A folding arm of a spraying drone swings on this bolt.
- The bolt passes two aluminium cheeks, each 4 mm thick, with 10 mm reamed holes. Their outer faces are 78 mm apart.
- Between them the arm turns on two lined bushes of 10.02 mm bore, each 15 mm long, with their middles 52 mm apart.
- Beyond the far cheek come a 2 mm washer and an M10 lock nut, 11.4 mm high. The nut is adjusted to set the hinge's friction.
- In a hard pull-up the arm puts a couple of 367 N m on the two bushes.
- The arm folds several times a day, in fertiliser mist.
- Yearly need: 120,000.

Bending decides this bolt. The couple reaches the cheeks, 74 mm apart at their middles, as 367 / 0.074 = 5.0 kN. Over the 11 mm to the middle of a bush that makes 55 N m, or about 560 MPa in a 10 mm shank. Soft steel would bend, so it is 23MnB4, hardened. At 120,000 a year it is cold-headed with a rolled thread, and zinc-plated.

The shank is 9.96 mm and runs plain for the full 78 mm, so that both cheeks and both bushes bear on a smooth surface and never on thread.

The whole length is 94 mm. Cheeks, washer and nut take 91.4 mm, which leaves 2.6 mm of thread past the nut's locking ring.

The head is 19 mm across, to spread the nut's pull over the aluminium. A 6 mm hexagon socket, 4 mm deep, holds the bolt while the nut is set.

The model, in CadQuery:

```python
"""Pivot bolt."""

import math
import cadquery as cq

BEAM_H = 70
CHEEK_T = 4
PIVOT_D = 10

shank = PIVOT_D - 0.04
plain = BEAM_H + 2 * CHEEK_T  # its ground shank passes both cheeks
length = 94
head, high = 19, 5.5
af, depth = 6, 4

r = shank / 2
bolt_profile = [
    (0, -length),
    (PIVOT_D / 2 - 0.5, -length),
    (PIVOT_D / 2, 0.5 - length),
    (PIVOT_D / 2, -plain - 0.5),
    (r, -plain),
    (r, 0),
    (head / 2, 0),
    (head / 2, 2),
    (head / 2 - 3, high),
    (0, high),
]

bolt = cq.Workplane("XZ").polyline(bolt_profile).close().revolve(360, (0, 0, 0), (0, 1, 0))

hex_socket = (
    cq.Workplane("XY")
    .workplane(offset=high - depth)
    .polygon(6, 2 * af / math.sqrt(3))
    .extrude(depth)
)

result = bolt.cut(hex_socket)
```
